A small DC generator on the rear of a motor shaft measures speed up to 3000 rpm. Its armature is built and wound on the bench, then goes on the shaft as one unit. This part joins the two.

Lengths are from the shaft's 17 mm shoulder:

- Shaft seat 11.97 mm in diameter, up to 31 mm; M10 × 1 thread from 33 to 44 mm.
- Key 3 × 3 × 12 mm between 6 and 18 mm, rising to 7.2 mm above the axis.
- A washer, 16 mm outside, and a nut clamp the unit against the shoulder. Together they take 6 mm.
- Armature parts, all of 18 mm nominal bore, slid on from the rear: insulating sleeve 6 mm (21.5 outside), core 10, sleeve 6, commutator 11. They need a stop at the front, and core and commutator must sit tight.
- It must run true; the air gap is 0.5 mm.
- 2,500 a year.

Bore and outside have to run true to each other, so both are turned from bar in one holding. Torque is tiny, and free-cutting steel is strong enough and quick to machine.

A collar, 22 mm across and 2 mm thick, stops the first sleeve. The armature parts add 33 mm, which makes 35; the hub is 36 mm long, so the nut presses on the hub and never on the commutator. At 36 mm it also passes the end of the shaft's seat at 31 mm, which lets the nut pull it home, and washer and nut end at 42 mm, still on the thread.

The outside is knurled and measures 18.03 mm, a 0.03 mm press fit for core and commutator. The bore is 12 mm.

The keyway, 3.03 mm wide, is broached through the full length and reaches 7.4 mm from the axis. That clears the key by 0.2 mm and leaves 1.46 mm of wall at the keyway's corners, where it is thinnest.

CAD program (build123d, mm):

```python
"""Tacho hub."""

from build123d import *

TIGHT = 0.03  # press fits, on the diameter
TACHO_HUB_L = 36
TACHO_HUB_D = 18
TACHO_HUB_BORE = 12
TACHO_COLLAR = (22, 2)
TACHO_KEY = (3, 12)
TACHO_KEYWAYS = (1.8, 1.4)


def half_section(outline):
    with BuildSketch(Plane.XZ) as section:
        Polygon(*[(d / 2, z) for d, z in outline], align=None)
    return section.sketch


def turned(outline, mode=Mode.ADD):
    revolve(half_section(outline), Axis.Z, mode=mode)


def spanning(x0, x1, y0, y1, corner=0, mode=Mode.ADD):
    with Locations(((x0 + x1) / 2, (y0 + y1) / 2)):
        if corner:
            RectangleRounded(abs(x1 - x0), abs(y1 - y0), corner, mode=mode)
        else:
            Rectangle(abs(x1 - x0), abs(y1 - y0), mode=mode)


TACHO_HUB_OUTSIDE = [(TACHO_HUB_D - 0.6, TACHO_HUB_L), (TACHO_HUB_D + TIGHT, TACHO_HUB_L - 0.6), (TACHO_HUB_D + TIGHT, TACHO_COLLAR[1]),
                     (TACHO_COLLAR[0], TACHO_COLLAR[1]), (TACHO_COLLAR[0], 0)]
TACHO_HUB_INSIDE = [(TACHO_HUB_BORE + 0.6, 0), (TACHO_HUB_BORE, 0.3), (TACHO_HUB_BORE, TACHO_HUB_L)]
HUB_KEYWAY = (TACHO_KEY[0] + 0.03, TACHO_HUB_BORE / 2 + TACHO_KEYWAYS[1])  # width, and height over the axis

with BuildPart() as hub:
    turned(TACHO_HUB_OUTSIDE + TACHO_HUB_INSIDE)
    with BuildSketch():
        spanning(0, HUB_KEYWAY[1], -HUB_KEYWAY[0] / 2, HUB_KEYWAY[0] / 2)
    extrude(amount=TACHO_HUB_L, mode=Mode.SUBTRACT)

result = hub.part
```
